The drive base of a laboratory robot is closed by this cover, 200 mm above the floor at shin height, which also ties the suspension's guide rods together and takes its springs. From the centre in mm, x across and y rearward, it is screwed with M6 into posts at (±130, ±227.3) and rods at (±148, ±42), and springs push up at (±148, 0) with up to 230 N each; 25 mm columns pass at (±148, ±120) without touching. Two scanners with 48 mm turrets look over it from (−177, −188) and (177, 188), each hung from below by M4 at (+28, −28) and (−28, +28) from its centre; a cable grommet needs a 50 mm hole at (0, 136), the skirt below is 460 x 480 with R50 corners, and 100 covers are needed a year. When a wheel has risen 12 mm, its slide stops against the cover's underside, with up to half the robot's 98 kg on it.

The scanners look across this surface, so nothing should stand up from it. All eight M6 screws are countersunk. At 7.94 mm thick, the plate keeps 4.2 mm of metal under each countersink.

It is 6061-T6 plate, cut to the skirt's 460 x 480 mm outline and milled. The top edge gets a 5 mm radius, because a sharp rim at shin height would hurt.

The scanners' M4 threads are tapped into the plate, so the scanners are fitted from inside before it goes on. Turret and column holes have 1 mm of clearance all round. The columns thus carry their load straight past the cover.

What remains is the springs and the slides' stop. Each spring pushes midway between two rods 84 mm apart. On a 50 mm wide strip, 230 N gives 4.8 N m and about 9 MPa. With a slide against the cover, half the robot's weight is 480 N, the spring's push included. Even if all of it pushed midway, that would be 10.1 N m and 19 MPa, and a knock of twice that, 38 MPa, stays far below the 240 MPa at which 6061-T6 yields. The plate is powder coated in the body's grey.

The part in CadQuery (millimetres):

```python
"""Base top plate."""

import math
import cadquery as cq

CLEAR = {2.5: 2.9, 3: 3.4, 4: 4.5, 5: 5.5, 6: 6.6, 8: 9}
SINK = 0.3  # countersunk heads lie this far under the surface
WIDTH, DEPTH, CORNER = 460, 480, 50
SKIN_T = 1.21
TOP_T = 7.94
TOP_EDGE = 5
SKIRT_SCREW_X = 130
POST = 20  # square posts behind the skirt
COLUMN_D, COLUMN_X, COLUMN_Y = 25, 148, 120  # pass through the plate without touching it
ROD_Y = 42
SCANNER_X, SCANNER_Y, SCANNER_D, SCANNER_HOLES = 177, 188, 48, 56  # the rear scanner
DUCT_Y = 136
DUCT_GROMMET = (50, 9)  # its hole and length


def grid(x, y):
    return [(i * x / 2, j * y / 2) for i, j in ((-1, -1), (1, 1), (1, -1), (-1, 1))]


POSTS = grid(2 * SKIRT_SCREW_X, DEPTH - 2 * SKIN_T - POST)
COLUMNS = grid(2 * COLUMN_X, 2 * COLUMN_Y)
RODS = grid(2 * COLUMN_X, 2 * ROD_Y)
SCANNERS = grid(2 * SCANNER_X, 2 * SCANNER_Y)[:2]
SCANNER_EARS = [(x + u, y + v) for x, y in SCANNERS for u, v in grid(SCANNER_HOLES, SCANNER_HOLES)[2:]]

plate = (
    cq.Workplane("XY")
    .rect(WIDTH, DEPTH)
    .extrude(-TOP_T)
    .edges("|Z")
    .fillet(CORNER)
    .faces(">Z")
    .edges()
    .fillet(TOP_EDGE)
    .faces(">Z")
    .workplane(origin=(0, 0, 0))
    .pushPoints([(x, y - math.copysign(1.5, y)) for x, y in POSTS] + RODS)
    .cskHole(CLEAR[6], 2 * (1.12 * 6 + SINK), 90)
    .pushPoints(COLUMNS)
    .hole(COLUMN_D + 2)
    .pushPoints(SCANNERS)
    .hole(SCANNER_D + 2)
    .pushPoints(SCANNER_EARS)
    .hole(4)
    .pushPoints([(0, DUCT_Y)])
    .hole(DUCT_GROMMET[0])
)

result = plate
```
